In a humanoid robot, four joints turn on a crossed-roller bearing, 30 × 41 × 5 mm, held between a servo and a body plate. The ring may be up to 0.075 mm under width, and its outer ring must be clamped without play. From the joint axis, x along the servo case, the case has M2.5 holes at x 18 and 40, y ±17.3. The bearing's servo-side face lies 7.5 mm above the case's mounting face; a 33 mm hub flange turns below it. The body plate has a 38 mm opening, M2.5 clearance holes at x −17, y ±17 and over the case holes, and slip holes for 2 mm dowels at x 29, y ±17.3. There is 30 mm of room on the −x side. A stalled joint tilts the bearing with 8 N m. Yearly need: 24.

The bearing needs an accurate bore square to two faces, so I mill the housing from 6061-T6 plate and mask its seat when anodising. Total height is 7.5 + 5 = 12.5 mm. A 38 mm throat clears the hub flange and leaves a shoulder for the 41 mm ring, which is pressed into a 40.99 mm seat. The body stands 23 mm round the axis, 2.5 mm of wall outside the seat.

Clamping decides the top face. Up to x 25 it is relieved by 0.15 mm, so even the narrowest ring stands 0.075 mm proud. The body plate then bears on the ring and on the ends of two legs, and the screws pull it onto the ring.

The legs run out along the servo case to its far holes, with the metal between them removed. They also hold the two dowels. Two tapped ears at x −17 draw the plate down on the other side.

The part in OpenSCAD (millimetres):

```openscad
// Bearing housing. Holds the bearing of a hip yaw or shoulder pitch axis on one face, and its servo on the other.
//
// Round the seat its face is relieved, so that the plate bears on the outer ring and on the two far legs alone.

$fn = 192;
eps = 0.01;

CLEAR = 2.7;  // M2.5
LEAD_IN = 0.4;
DOWEL_SEAT = 2;

BOSS = 2.5;
HORN_PROUD = 3;
LARGE_ROWS = [-4, 18, 40];  // case holes, along the case
LARGE_TRACK = 34.6;  // and across it
LARGE_SOCKET = (LARGE_ROWS[1] + LARGE_ROWS[2]) / 2;
LARGE_SPOTS = [for (x = [LARGE_ROWS[1], LARGE_ROWS[2]], side = [-1, 1]) [x, side * LARGE_TRACK / 2]];

RING_SEAT = 40.99;
RING_WIDTH = 5;
RING_NIP = 0.15;  // the seat is so much shorter than the outer ring, which comes up to 0.075 under width: the plate clamps it
HUB_FLANGE_T = 2;
HOUSING_RIM = 23;
HOUSING_EAR = 17;
HOUSING_LUG = 3;
HOUSING_THROAT = 38;
HOUSING_STEP = 25;
HOUSING_T = RING_WIDTH + HUB_FLANGE_T + BOSS + HORN_PROUD;
HOUSING_EARS = [[-HOUSING_EAR, -HOUSING_EAR], [-HOUSING_EAR, HOUSING_EAR]];
HOUSING_DOWELS = [for (side = [-1, 1]) [LARGE_SOCKET, side * LARGE_TRACK / 2]];

far = LARGE_ROWS[2];
track = LARGE_TRACK / 2;
lug = HOUSING_LUG;

seat = RING_SEAT / 2;
throat = HOUSING_THROAT / 2;
floor_z = HOUSING_T - RING_WIDTH;
rim = HOUSING_T - RING_NIP;

module discs(diameter, spots) {
    for (spot = spots)
        translate(spot) circle(d = diameter);
}

module box_outline(x0, y0, x1, y1, r) {
    offset(r = r) offset(delta = -r)
        translate([x0, y0]) square([x1 - x0, y1 - y0]);
}

module outline() {
    // ears
    for (spot = HOUSING_EARS)
        hull() {
            circle(r = HOUSING_RIM);
            translate(spot) circle(r = lug);
        }
    // far legs
    hull() {
        circle(r = HOUSING_RIM);
        discs(2 * lug, [[far, -track], [far, track]]);
    }
}

module plate() {
    linear_extrude(HOUSING_T)
        difference() {
            outline();
            box_outline(HOUSING_RIM, lug - track, far + 10, track - lug, 5);
            discs(CLEAR, LARGE_SPOTS);
            discs(2.5, HOUSING_EARS);
            discs(DOWEL_SEAT, HOUSING_DOWELS);
        }
}

// Throat, bearing seat and its lead-in
module bore() {
    rotate_extrude()
        polygon([
            [0, -eps],
            [throat, -eps],
            [throat, floor_z],
            [seat, floor_z],
            [seat, rim - LEAD_IN],
            [seat + LEAD_IN, rim],
            [seat + LEAD_IN, HOUSING_T + eps],
            [0, HOUSING_T + eps]
        ]);
}

module housing() {
    difference() {
        plate();
        bore();
        // relief round the seat
        translate([-HOUSING_STEP, -HOUSING_STEP, rim])
            cube([2 * HOUSING_STEP, 2 * HOUSING_STEP, RING_NIP + eps]);
    }
}

housing();
```
